Close the open top of a crank knob, so that dirt stays out and the hand feels a smooth end. Use the plane of the knob's rim and its axis as datum.

The knob's mouth is 36 mm across. Inside it a groove widens to 37 mm at 3 mm below the rim, and runs back to 36 mm at 2.3 mm and at 6 mm below. Outside, the rim is 41 mm across, with eight finger flutes 0.8 mm deep. On the axis a metal retainer, 16 mm across, stands 1.3 mm above the rim and turns relative to the knob, so it must not be touched.

The lid carries no load. It sits outdoors on a trailer, and is pressed on by hand after the retainer; 20,000 are needed a year.

The retainer stands above the rim, so a flat lid would rub on it. I make a shallow dome 6 mm high with a 2.5 mm wall, which leaves 2.2 mm over the retainer.

The flutes cut the rim down to 39.4 mm, so the lid is 39 mm across and no edge sticks out into them.

A skirt 5.5 mm deep and 1.5 mm thick goes into the mouth with 0.05 mm of play all round. Its barb stands out 0.5 mm at the groove's depth. Going in, it must give by 0.45 mm on an 18 mm radius, or 2.5 per cent, which PA6 takes. The barb slopes on both sides, so a determined pull can cam the lid out again. I accept that, since nothing depends on it.

It is injection moulded, parted at the edge, with two slides to form the barb.

The model, in OpenSCAD:

```openscad
// Knob lid. Closes the knob and bears no load; it snaps in

$fn = 96;

KNOB_EDGE_R = 3;
LID_D = 39;
LID_TOP_D = 28;
LID_H = 6;
KNOB_WALL = 2.5;
SNAP_D = 36;
SNAP_BARB = 0.5;
SNAP_RAMP = 0.7;
SNAP_DOWN = 3;
SNAP_PLAY = 0.05;
SKIRT_H = 5.5;
SKIRT_T = 1.5;

skirt = SNAP_D / 2 - SNAP_PLAY;
top = LID_H - KNOB_WALL;

rim = [LID_TOP_D / 2, LID_H];
ceiling = [LID_TOP_D / 2 - 1, top];
inside = [skirt - SKIRT_T - 0.2, 0.5];
foot = [skirt - SKIRT_T, -SKIRT_H];
barb = [
    [skirt, -SKIRT_H],
    [skirt + SNAP_BARB, -SNAP_DOWN],
    [skirt, SNAP_RAMP - SNAP_DOWN],
    [skirt, 0]
];
edge = [LID_D / 2 - 0.05, 1];

function unit(v) = v / norm(v);

// Arc of radius r that rounds the corner p on the way from a to b
function fillet(a, p, b, r) =
    let (
        u = unit(a - p),
        v = unit(b - p),
        half = acos(u * v) / 2,
        centre = p + unit(u + v) * r / sin(half),
        from = p + u * r / tan(half) - centre,
        start = atan2(from[1], from[0]),
        turn = -sign(cross(u, v)) * (180 - 2 * half),
        steps = ceil(abs(turn) * $fn / 360)
    )
    [for (i = [0 : steps])
        let (angle = start + turn * i / steps)
        centre + r * [cos(angle), sin(angle)]];

outline = [
    each fillet(edge, rim, [0, LID_H], KNOB_EDGE_R),
    [0, LID_H],
    [0, top],
    each fillet([0, top], ceiling, inside, KNOB_EDGE_R),
    each fillet(ceiling, inside, foot, KNOB_EDGE_R),
    foot,
    each barb,
    [LID_D / 2, 0],
    edge
];

module lid() {
    rotate_extrude()
        polygon(outline);
}

lid();
```
